A gas cabinet is exhausted through a short round collar on its roof. The collar's tube needs a bolted joint at each end: to the roof below and to the plant's duct above. The same part is to serve both.

- The tube is stainless steel, 100 mm outside, with a 2 mm wall. The collar is 162 mm high.
- The plant's duct has a flange with six M5 screws on a 120 mm circle. The roof has six M5 threads on the same circle round a 96 mm opening.
- The lower joint is sealed by a 2 mm rubber gasket, squeezed to 1.6 mm. The screws' heads are 9.5 mm across.
- Allow a sideways push of 100 N from the duct at the top of the collar.
- The air may carry traces of silane, phosphine or NF3.
- Nothing else stands on the roof within 125 mm of the tube's axis.
- Two in each cabinet, so 400 a year.

A flat ring at each end of the tube does both jobs, as both joints have the same screw circle. It is laser cut from 4 mm stainless 304, which welds to the tube and needs no paint that the exhausted gas could attack.

The bore is 100.7 mm, so the ring slips over the tube and is welded to it. Welded tube of this size can measure 0.5 mm more or less than its 100 mm, and a bore of 100.2 mm, which suits a tube of true size, would be 0.3 mm too small for the largest. The ring is centred on the tube before it is tacked: round the smallest that leaves a gap of 0.6 mm, which the weld bridges with filler wire. Six 5.5 mm holes lie on the 120 mm circle. A 9.5 mm screw head there stays 5 mm clear of the tube, which leaves room for the weld. The outside is 135 mm, with 4.75 mm of steel beyond each hole.

At 4 mm the ring is eight times as stiff as 2 mm sheet, and keeps the gasket pressed over the 60 mm between screws.

100 N at 162 mm height is 16,200 N mm. The most loaded screw then pulls with 2 x 16,200 / (6 x 60) = 90 N. On the 10 mm to the tube that is 900 N mm; taken on 25 mm of the ring's width, it bends the ring with about 14 MPa.

The part in OpenSCAD (millimetres):

```openscad
// Collar flange.

$fn = 192;

CLEAR_M5 = 5.5;  // clearance hole, ISO 273
SEAM = 0.2;  // play of the bore over the largest tube, on the diameter
COLLAR_D = 100;
COLLAR_OVER = 0.5;  // what welded tube can measure over its size
FLANGE_D = 135;
FLANGE_T = 4;
FLANGE_PCD = 120;
FLANGE_HOLES = 6;

module flange_holes(bore, d) {
    circle(d = bore);
    for (i = [0 : FLANGE_HOLES - 1])
        rotate(i * 360 / FLANGE_HOLES)
            translate([FLANGE_PCD / 2, 0])
                circle(d = d);
}

bore = COLLAR_D + COLLAR_OVER + SEAM;
t = FLANGE_T;
hole = CLEAR_M5;

linear_extrude(height = t)
    difference() {
        circle(d = FLANGE_D);
        flange_holes(bore, hole);
    }
```
